An acoustic modem rides on the back of an underwater vehicle, and two straps must hold it there. Two a year.

The modem is a plain cylinder, 80 mm across and 1.5 kg, lying lengthwise on a hull of 140 mm radius, so its middle is 180 above the hull's axis. It has no holes or ears. Each strap presses a self-adhesive ribbed rubber strip onto it, 20 wide and 2 thick, which grips well when squeezed to 1.6. The hull has an M3 thread 24° to each side of the crown under each strap.

Reckon with a knock of five times the modem's weight sideways, shared by both straps. The hull is wet, cold and often handled with gloves.

A bow over the modem with a foot on each side follows from the plain cylinder: nothing else can be screwed to. The inside is 83.2 across, which is 80 plus two strips at 1.6, so drawing the feet down onto the hull sets the rubber's squeeze by itself.

The strap is 22 wide, a little more than its strip, and 4 thick throughout. In a knock each strap takes 37 N at 40 mm above the hull. Shared by its two legs, that bends them with about 13 MPa, and PA12 stands over 40.

The feet are curved to the hull's radius with 0.1 mm of play and run out to 28°. That leaves room for the head of an M3 screw at 24°, clear of the legs.

Two pieces of this shape aren't worth a mould, so they are sintered in nylon powder and painted.

The model, in CadQuery:

```python
"""Modem strap. The origin lies on the hull's axis, under the strap's middle; y points up and z along the hull, so MODEM_Z is a height along y."""

import math
import cadquery as cq

HULL_R = 140
GRIP_T = 2
GRIP_SQUEEZE = 0.4
GRIP_ROOM = 2 * (GRIP_T - GRIP_SQUEEZE)
MODEM_D = 80
MODEM_STRAP_W = 22
MODEM_FOOT = 24
MODEM_Z = HULL_R + MODEM_D / 2
METRIC = {3: (0.5, 3.4, 5.5, 2.5), 4: (0.7, 4.5, 7, 3), 5: (0.8, 5.5, 8.5, 4), 6: (1, 6.6, 10, 5), 8: (1.25, 9, 13, 6), 10: (1.5, 11, 16, 8), 12: (1.75, 13.5, 18, 10)}


def clear(m, angle, r, depth):
    """A clearance hole for the screw M<m>, from the radius r toward the z axis."""
    hole_r = METRIC[m][1] / 2
    return (
        cq.Workplane("XY")
        .polyline([(0, r), (hole_r, r), (hole_r, r - depth), (0, r - depth - 0.6 * hole_r)])
        .close()
        .revolve(360, (0, 0, 0), (0, 1, 0))
        .rotate((0, 0, 0), (0, 0, 1), -angle)
    )


def radial(angle, r):
    """A point at an angle from +y toward +x."""
    return r * math.sin(math.radians(angle)), r * math.cos(math.radians(angle))


def slot(width):
    """An upright slot around the modem, as wide as the strap is long."""
    return (
        cq.Workplane("XY", origin=(0, MODEM_Z - 40, 0))
        .slot2D(80 + width, width, 90)
        .extrude(MODEM_STRAP_W / 2, both=True)
    )


STRAP_T = 4
STRAP_R = HULL_R + STRAP_T + 0.1

strap = (
    cq.Workplane("XY")
    .lineTo(*radial(-(MODEM_FOOT + 4), STRAP_R))
    .threePointArc((0, STRAP_R), radial(MODEM_FOOT + 4, STRAP_R))
    .close()
    .extrude(MODEM_STRAP_W / 2, both=True)
    .union(slot(MODEM_D + GRIP_ROOM + 2 * STRAP_T))
    .cut(slot(MODEM_D + GRIP_ROOM))
    .cut(cq.Workplane("XY").circle(HULL_R + 0.1).extrude(MODEM_STRAP_W / 2, both=True))
)
for s in (-1, 1):
    strap = strap.cut(clear(3, s * MODEM_FOOT, STRAP_R, STRAP_T))

result = strap
```
